- Joins a robot arm's first joint to a mounting plate on the vehicle.
- Datum: the plate's top, on the arm's upright axis.
- Plate: 15 thick, four 9 mm holes on a 132 circle at 45°, two 6 mm dowels standing 8 high on the same circle at 0° and 180°, and a 40 mm cable hole in the middle.
- Joint: a spigot 113.86 across reaches down from height 57 to 39. Eight radial M5 threads at height 47.5 start at 22.5°, 45° apart, except that the first and last are at 17.5° and 342.5°.
- A deck collar with a 127.6 bore is lowered over the foot and rests at height 23 to 37.
- Load: 160 N m, tilting or twisting.
- The arm must return to the same place after removal.
- 60 a year.

Nearly everything is round, so I turn it from 6061 bar. At 60 a year that saves a casting pattern.

The bottom flange is 150 across and 14 thick, with four M8 threads for screws from below. The arm can tilt the foot in any direction. The worst is straight over one thread, since the two beside it then lie on the tilting axis and don't help: 160 / (2 × 0.066) = 1.21 kN, which an M8 carries easily. Above the flange the outside is cut back to 120 mm for 8 mm of height, so drill and tap run out freely.

The body is 127 mm across and passes the collar with 0.3 mm a side. A 114 mm socket, 18 deep, takes the spigot. Countersunk M5 screws go through its 6.5 mm wall on the joint's uneven pattern, so the arm fits one way only. Twisting shears each with about 350 N.

One dowel has a reamed hole and places the foot. The other has a slot 8 long and 6.04 wide pointing at the first. It only stops rotation, so the pitch of the dowels need not be exact.

CAD program (build123d, mm):

```python
"""Arm foot."""

import math
from collections import namedtuple
from dataclasses import dataclass
from functools import cache
from build123d import *

LEAD_IN = 0.5  # chamfer on bores, spigots and shaft ends
SLIP = 0.04  # clearance of a spigot, off the shaft
PITCH = {3: 0.5, 4: 0.7, 5: 0.8, 6: 1.0, 8: 1.25, 10: 1.5}
CLEARANCE = {3: 3.4, 4: 4.5, 5: 5.5, 6: 6.6, 8: 9.0, 10: 11.0}
SUNK = 0.2  # a countersunk head lies this far under the face
RAIL = 30
RAIL_Z = 722
RAIL_TOP = RAIL_Z + RAIL
ARM_PLATE = (220, 240, 15)
ARM_PORT = 40
SHOULDER_Z = 905
JOINT_GAP = 1


@dataclass(frozen=True)
class JointSize:
    """One size of arm joint. Depths run inward from the housing's front face."""
    name: str
    barrel_r: float
    wall: float
    length: float
    rim: float  # depth of the rear rim on the axis
    rim_slope: float
    neck_at: float
    neck_r: float
    neck_end: float
    band: float  # width of the band over the radial screws
    spigot: float  # of the output flange
    flange_in: float
    flange_pocket: float
    cord: float  # of its O-ring
    screw: int  # through gear and flange
    radial_screw: int
    screws: int
    gear_d: float
    gear_bolts: float
    gear_face: float
    spline_d: float
    spline_bolts: float
    spline_w: float
    cup_d: float
    mount: float  # where the gear meets the motor housing
    can_d: float
    can_bolts: float
    stator_d: float
    stator_w: float
    rotor_d: float
    bearing: tuple
    seal_d: float
    shaft_bore: float
    tube_d: float
    tail_d: float  # outside of the cable tube's seal and of its tail bearing
    brake_d: float
    brake_w: float
    brake_bolts: float
    ring_d: tuple  # encoder rings: output, motor
    standoff: float
    board_d: float
    board_bore: float
    lead_d: float  # of the motor's three leads
    core_d: float  # of the harness's two power cores
    wave_turns: int  # of the nested wave spring that preloads the rotor's bearings
    link_plug: tuple  # diameter and length of the connector in the harness
    loop: float  # half width of the harness's slack turn in the output flange
    pillar: float

    seat = property(lambda s: s.mount + MOTOR_FLANGE)
    front_bearing = property(lambda s: s.mount + SEAL_W + BEARING_LIP)
    stator = property(lambda s: s.front_bearing + s.bearing[2] + 2.5)
    rear_bearing = property(lambda s: s.stator + s.stator_w + 0.5)
    can_end = property(lambda s: s.rear_bearing + BEARING_LIP)
    brake = property(lambda s: s.can_end + END_PLATE)
    board = property(lambda s: s.brake + s.standoff)
    rings = property(lambda s: s.board - ENCODER_GAP)
    spline_face = property(lambda s: s.flange_in - FLANGE_PILOT)
    band_r = property(lambda s: s.neck_r - 0.5)
    lead_r = property(lambda s: s.board_d / 2 - 1.5)  # where the leads pass the board, in its notches
    plug_r = property(lambda s: s.lead_r - BEND * s.core_d)  # where they enter their plugs on top of it
    cap_foot = property(lambda s: s.brake + s.pillar)
    hub_seat = property(lambda s: s.ring_d[1] - 2 * MOTOR_RING[0])  # of the motor's encoder ring
    spline_spots = property(lambda s: circle_of(s.spline_bolts, 2 * s.screws))
    pin_at = property(lambda s: 90 / s.screws)  # degrees, between two screws
    pin_spot = property(lambda s: circle_of(s.spline_bolts, 1, s.pin_at)[0])
    brake_spots = property(lambda s: circle_of(s.brake_bolts, 3, 30))
    post_spots = property(lambda s: circle_of(s.can_bolts, 3, 60))  # the board's standoffs
    plate_spots = property(lambda s: circle_of(s.can_bolts, 3, 90))  # the end plate's screws
    pillar_spots = property(lambda s: circle_of(s.can_bolts, 3, 35))  # the cap's pillars


MOTOR_FLANGE = 6
SEAL_W = 4
BEARING_LIP = 1.5
END_PLATE = 10
ENCODER_GAP = 2.5
FLANGE_PILOT = 2
MOTOR_RING = (4, 2)  # width and thickness of the motor's encoder ring, whose fine poles lie far enough out not to reach the output's sensor
LARGE = JointSize("Large", barrel_r=68, wall=4.5, length=169, rim=114, rim_slope=0.55, neck_at=80, neck_r=64, neck_end=88, band=19,
                  spigot=114, flange_in=8, flange_pocket=92, cord=3, screw=4, radial_screw=5, screws=8,
                  gear_d=110, gear_bolts=102, gear_face=20, spline_d=86, spline_bolts=77, spline_w=12, cup_d=63, mount=41,
                  can_d=92, can_bolts=84, stator_d=76, stator_w=34, rotor_d=46, bearing=(25, 37, 7), seal_d=33, shaft_bore=19, tube_d=17, tail_d=23,
                  brake_d=68, brake_w=20, brake_bolts=58, ring_d=(29, 56), standoff=30, board_d=110, board_bore=18, lead_d=2.2,
                  core_d=2.8, wave_turns=3, link_plug=(16, 20), loop=26, pillar=40)
KEY_SHIFT = 5  # degrees; two radial screws stand closer, so that a joint goes into its socket one way only
BEND = 3.6  # of a cable, its radius in diameters
FOOT_D, FOOT_FLANGE, FOOT_BOLTS, FOOT_RELIEF, FOOT_BORE, FOOT_DOWEL, DOWEL_DEPTH = 150, 14, 132, (120, 8), 108, 6, 8
DOWEL_SLOT = 8  # long, for the foot's second dowel
FOOT_Z = RAIL_TOP + ARM_PLATE[2]
FOOT_H = SHOULDER_Z - LARGE.neck_at - JOINT_GAP - FOOT_Z
UP = (0, 0, 1)
Drilled = namedtuple("Drilled", "at along d depth tap tap_depth pitch sink ream", defaults=(0, 0, 0, 0, 0))


def sin(degrees):
    return math.sin(math.radians(degrees))


def cos(degrees):
    return math.cos(math.radians(degrees))


def circle_of(d, count, start=0):
    return [(d / 2 * cos(start + 360 * k / count), d / 2 * sin(start + 360 * k / count)) for k in range(count)]


def outline(points, plane=Plane.XY):
    """A sketch through the points. A third number breaks that corner: above 0 a chamfer, below 0 a radius."""
    spots = [Vector(p[0], p[1]) for p in points]
    runs = []
    for k, point in enumerate(points):
        here, size = spots[k], point[2] if len(point) > 2 else 0
        back, on = (spots[k - 1] - here).normalized(), (spots[(k + 1) % len(spots)] - here).normalized()
        half = math.radians(back.get_angle(on)) / 2
        reach = size if size >= 0 else -size / math.tan(half)
        middle = here + (back + on).normalized() * (size - size / math.sin(half)) if size < 0 else None
        runs.append((here + back * reach, middle, here + on * reach))
    with BuildSketch(plane) as sketch:
        with BuildLine():
            for (start, middle, end), following in zip(runs, runs[1:] + runs[:1]):
                if middle is not None:
                    ThreePointArc(start, middle, end)
                elif start != end:
                    Line(start, end)
                if (end - following[0]).length > 1e-6:
                    Line(end, following[0])
        make_face()
    return sketch.sketch


def turned(points):
    """Revolves a half section of (radius, z) about the z axis."""
    revolve(outline(points, Plane.XZ), Axis.Z)


def tapped_through(at, along, m, wall, pitch=0):
    pitch = pitch or PITCH[m]
    return Drilled(at, along, round(m - pitch, 1), wall + 4 * pitch, m, wall + 2.2 * pitch, pitch)


def passing(at, along, m, wall, sunk=False):
    return Drilled(at, along, CLEARANCE[m], wall + 1, sink=2.24 * m + 2 * SUNK if sunk else 0)


def reamed(at, along, d, depth):
    return Drilled(at, along, round(d - 0.2, 1), depth, ream=d)


def keyed_circle(d, count):
    angles = [(k + 0.5) * 360 / count + KEY_SHIFT * ((k == count - 1) - (k == 0)) for k in range(count)]
    return [(d / 2 * cos(angle), d / 2 * sin(angle)) for angle in angles]


def radial(r, z, count, start=0, keyed=False):
    """Places and inward directions round a cylinder."""
    return [((x, y, z), (-x / r, -y / r, 0)) for x, y in (keyed_circle(2 * r, count) if keyed else circle_of(2 * r, count, start))]


@cache
def drill_shape(d, depth, tap, tap_depth, sink, ream):
    r, mouth, above = (ream or d) / 2, (tap or ream or d) / 2, -1
    side = [(sink / 2, above), (sink / 2, 0), (mouth, sink / 2 - mouth)] if sink else [(mouth, above)]
    side += [(mouth, tap_depth), (r, tap_depth)] if tap else []
    with BuildPart() as shape:
        turned([(0, above), *side, (r, depth), (0, depth + 0.3 * d)])
    return shape.part.solid()


def drill(holes):
    """Cuts drilled, tapped, countersunk and reamed holes."""
    add([drill_shape(h.d, h.depth, h.tap, h.tap_depth, h.sink, h.ream).moved(Plane(h.at, z_dir=h.along).location) for h in holes], mode=Mode.SUBTRACT)


FOOT_SPOTS, DOWEL_SPOTS = circle_of(FOOT_BOLTS, 4, 45), circle_of(FOOT_BOLTS, 2)


def flange_socket_screws(s, mouth):
    """Places and directions of the radial screws in a socket for an output flange whose mouth looks along +z at that height."""
    return radial(s.band_r, mouth - s.band / 2, s.screws, keyed=True)


def flange_socket_holes(s, mouth):
    return [passing(at, along, s.radial_screw, s.band_r - s.spigot / 2, sunk=True) for at, along in flange_socket_screws(s, mouth)]


def arm_foot_holes():
    return [*flange_socket_holes(LARGE, FOOT_H), *(tapped_through((x, y, 0), UP, 8, FOOT_FLANGE) for x, y in FOOT_SPOTS),
            reamed((*DOWEL_SPOTS[0], 0), UP, FOOT_DOWEL, DOWEL_DEPTH + 1)]


def dowel_slot():
    """It points at the first dowel, which places the foot; the second only keeps it from turning."""
    with BuildSketch() as slot:
        with Locations(DOWEL_SPOTS[1]):
            SlotOverall(DOWEL_SLOT, FOOT_DOWEL + SLIP)
    return slot.sketch


@cache
def make_arm_foot():
    s, relief, stop = LARGE, FOOT_FLANGE + FOOT_RELIEF[1], FOOT_H - LARGE.band + JOINT_GAP
    with BuildPart() as foot:
        turned([(ARM_PORT / 2, 0, LEAD_IN), (FOOT_D / 2, 0, LEAD_IN), (FOOT_D / 2, FOOT_FLANGE, LEAD_IN), (FOOT_RELIEF[0] / 2, FOOT_FLANGE), (FOOT_RELIEF[0] / 2, relief), (s.band_r, relief),
                (s.band_r, FOOT_H, LEAD_IN), (s.spigot / 2, FOOT_H, LEAD_IN), (s.spigot / 2, stop), (FOOT_BORE / 2, stop), (FOOT_BORE / 2, 6), (ARM_PORT / 2, 6, LEAD_IN)])
        drill(arm_foot_holes())
        extrude(dowel_slot(), DOWEL_DEPTH + 1, dir=UP, mode=Mode.SUBTRACT)
    return foot.part


result = make_arm_foot()
```
